Four live busbars leave the end of an aluminium housing, and each may be driven back toward it with 2.4 kN. This part passes that thrust into the housing and insulates. In mm, out from the housing's end and up from its underside: the bars are 6.5 wide at a pitch of 20, from 13 up to round tops at 39. Each wears a round-topped insulating hood, 9.5 wide and 40.7 high, that reaches 9 out; side fins on the hoods, their tops at 13, can carry the part. Steel shoulders on the bars, 9.5 wide, stand 13 out. The housing's end offers walls 1.5 to 2 thick on both sides of each bar, 10.3 to 11.3 apart, and metal above them. A plastic cap leaves room 13 deep, up to 42.7 high, and from 36.7 left to 39.7 right of the bars' middle. The part goes on from above, after the bars. The run is at 400 V and up to 95 °C; 40,000 are needed a year.

One comb over all four bars drops on in a single move, and its open slots suit a two-part mould. PA6-GF30 V0 insulates and takes the 33 MPa that 2.4 kN makes on a shoulder's 72 mm².

It is 12.5 deep, which leaves 0.5 of play at the shoulders. The front wall is 2.5 thick, with slots 6.9 wide that let the bars through but catch the shoulders. Behind it the slots widen to 10.1 for the hoods, with 1.0 left at their ends for growth.

The post walls, also 2.5 thick, and the 1.5 cheeks beside the outer bars stand in line with the housing's walls, but the shoulders end 0.3 short of them. The front wall carries the thrust across: 43 N per mm of shoulder, on a lever of 0.95, bends it at about 40 MPa, which PA6-GF30 takes at 95 °C. The cheeks are the weak spot. An even share would bend them at nearly 200 MPa, more than the plastic bears, so they give way and leave an outer bar's thrust to its one post and its arch. That is unproven: press an outer bar home with 2.4 kN at 95 °C before the part is released. Three cells in each post keep the plastic even for moulding. Lead-ins at the feet help the comb over the bars.

The arch over each hood is only about 1.2 thick, because the cap limits the height. It depends on the metal behind it, so the housing's end must be square.

CAD program (CadQuery, mm):

```python
"""Bar retainer. Drops over the four poles. The bars' steel shoulders meet its front wall, and its posts and arches stand on the walls of the housing's channels"""

import cadquery as cq

POLES = 4
PITCH = 20
FIRST_POLE_X = -35
POLE_XS = [FIRST_POLE_X + i * PITCH for i in range(POLES)]
WEB_XS = [x + PITCH / 2 for x in POLE_XS[:-1]]
POLES_X = sum(POLE_XS) / POLES  # their middle
PLAY = 0.2  # a side, between short pieces
BAR_PLAY = 0.3  # a side, of a conductor in its liner
HEADROOM = 0.5  # over a conductor in its liner
BAR_WIDTH = 6.5
BAR_HEIGHT = 26
BAR_Z = 13
CROWN_Z = BAR_Z + BAR_HEIGHT - BAR_WIDTH / 2  # centre of the fold
LINER_WALL = 1.2
LINER_BORE = BAR_WIDTH + 2 * BAR_PLAY
LINER_WIDTH = LINER_BORE + 2 * LINER_WALL
LINER_CROWN_Z = CROWN_Z + HEADROOM - BAR_PLAY  # centre of the hood
DRAFT = 0.6  # degrees
RETAINER_LENGTH = 12.5
RETAINER_WALL = 2.5
RETAINER_CHEEK = 1.5  # beside the outer poles
RETAINER_ROOM = LINER_WIDTH + 2 * BAR_PLAY  # for a liner's hood
RETAINER_WIDTH = (POLES - 1) * PITCH + RETAINER_ROOM + 2 * RETAINER_CHEEK
RETAINER_Z = 42.2  # its top; its feet stand on the liners' guide fins
RETAINER_CELLS, RETAINER_RIB = 3, 2  # in each post between two poles
RETAINER_LEAD_IN, RETAINER_LEAD_LENGTH = 0.6, 3
RETAINER_BLEND = 0.7


def retainer_body():
    """The outer shape of a retainer, about x = 0. Its back is at y = 0, and its front toward -Y"""
    outline = (
        cq.Sketch()
        .rect(RETAINER_WIDTH, RETAINER_Z - BAR_Z)
        .vertices(">Y")
        .fillet(RETAINER_CHEEK)
        .reset()
    )
    return (
        cq.Workplane("XZ", origin=(0, 0, (BAR_Z + RETAINER_Z) / 2))
        .placeSketch(outline)
        .extrude(RETAINER_LENGTH, taper=DRAFT)
    )


def retainer_slot(width, crown_z, root, end):
    """An arched slot between two depths, about x = 0, with a lead-in at its foot"""
    half, foot_z = width / 2, BAR_Z - RETAINER_LEAD_LENGTH
    arch = (
        cq.Workplane("XZ", origin=(0, -root, 0))
        .moveTo(-half, BAR_Z)
        .lineTo(half, BAR_Z)
        .lineTo(half, crown_z)
        .threePointArc((0, crown_z + half), (-half, crown_z))
        .close()
        .extrude(end - root, taper=DRAFT)
    )
    # the lead-in's flanks run on into the arch
    foot_half, top_half = half + 2 * RETAINER_LEAD_IN, half - RETAINER_LEAD_IN
    top_z = BAR_Z + 2 * RETAINER_LEAD_LENGTH
    lead_in = (
        cq.Workplane("XZ", origin=(0, -root, 0))
        .polyline([(-foot_half, foot_z), (foot_half, foot_z), (top_half, top_z), (-top_half, top_z)])
        .close()
        .extrude(end - root, taper=DRAFT)
    )
    return arch.union(lead_in)


depth, cell_pitch = RETAINER_LENGTH - RETAINER_WALL, (RETAINER_Z - BAR_Z - RETAINER_RIB) / RETAINER_CELLS
slot = retainer_slot(BAR_WIDTH + 2 * PLAY, LINER_CROWN_Z, depth, RETAINER_LENGTH)
room = retainer_slot(RETAINER_ROOM, LINER_CROWN_Z, 0, depth).faces("<Y").edges().fillet(RETAINER_BLEND)

cell_outline = (
    cq.Sketch()
    .rect(PITCH - RETAINER_ROOM - 2 * RETAINER_WALL, cell_pitch - RETAINER_RIB)
    .vertices()
    .fillet(2 * RETAINER_BLEND)
    .reset()
)
cell = (
    cq.Workplane("XZ")
    .placeSketch(cell_outline)
    .extrude(depth, taper=DRAFT)
    .faces("<Y")
    .edges()
    .fillet(RETAINER_BLEND)
)

retainer = retainer_body()
for x in POLE_XS:
    retainer = retainer.cut(room.translate((x - POLES_X, 0, 0))).cut(slot.translate((x - POLES_X, 0, 0)))
for x in WEB_XS:
    for i in range(RETAINER_CELLS):
        z = BAR_Z + RETAINER_RIB / 2 + (i + 0.5) * cell_pitch
        retainer = retainer.cut(cell.translate((x - POLES_X, 0, z)))

result = retainer
```
